The minibus's heat pump sits on the roof and exchanges air with the cabin through two short ducts, one each way. Design the duct.

It stands upright between the ceiling panel and the underside of the roof's well. From the ceiling panel's upper face to the well is 90.3 mm, and both faces are flat, level and of ABS. The openings in each lie within a circle of 194 mm about the duct's axis, and none may be covered. Round the axis a circle of 250 mm is free of frame tubes and cables.

The duct bears no load beyond its own weight and a little of the ceiling panel's. Air must not leak into the roof space, where it would leave damp. Expect cabin air, some condensation and -20 to +40 °C. Twenty a year.

Twenty short rings a year don't justify a mould, and a rolled sheet would add a seam to seal. A slice of round aluminium tube has neither problem: one saw cut at each end finishes it. Aluminium 6063-T6 stands the condensation without paint.

The bore is 194 mm, just enough to leave every opening free. The wall is 3 mm, so the outside is 200 mm, well within the free circle. The wall also gives a 3 mm ring at each end for adhesive.

The length is 86 mm in a space of 90.3 mm. A duct of 90 mm would leave a film of 0.15 mm at the ceiling and at the well, which is too thin to be sure of a fit or a seal. Two frame tubes, 50 and 40 mm high, lie one on the other and set the space. Each may be 0.5 mm over or under size, so the space may be 1 mm more or less. From +20 to -20 °C the ABS also shrinks about 0.25 mm more than the aluminium, measured from the axis to the duct's wall, and that would shear so thin a film.

So the duct stands on 2 mm spacer pads and is bedded at both ends in elastic polyurethane adhesive, on primer: 2 mm thick at the ceiling and 1.3 to 3.3 mm at the well. Each bead is laid along the outer edge of the duct's end, so that it doesn't spread over the openings. The ceiling panel is 3 mm thick and spans 680 mm here, so it sags at least 3.5 mm under its own weight. It must be propped level from below until the adhesive has set, or the gap at the well may stay open. An ordinary square saw cut is good enough for the duct's ends. No flanges or screws are needed, since only about 10 N pulls on it: its own weight and its share of the panel's. The program draws the duct alone, without the pads and adhesive.

CAD program (build123d, mm):

```python
"""Air duct."""

from build123d import *

ADD = Mode.ADD
WELL_FLOOR = 2620
AIR_D = 194
UPPER_RING = (50, 50, 4)
UPPER_Z = 2555
BOW_BOTTOM = UPPER_Z - UPPER_RING[1] / 2
BEDDING = 4  # taken off the length, for thick adhesive at both ends


def spun(profile, plane=Plane.XY, mode=ADD):
    """Feature: a profile of (radius, height) points revolved about the plane's Z axis."""
    with BuildSketch(Plane(plane.origin, plane.x_dir, -plane.y_dir)) as half:
        with BuildLine():
            Polyline(*profile, close=True)
        make_face()
    revolve(half.sketch, Axis(plane.origin, plane.z_dir), mode=mode)


def oblong(x0, x1, y0, y1):
    return [(x0, y0), (x1, y0), (x1, y1), (x0, y1)]


with BuildPart() as duct:
    spun(oblong(AIR_D / 2, AIR_D / 2 + 3, 0, WELL_FLOOR - BOW_BOTTOM - BEDDING))

result = duct.part
```
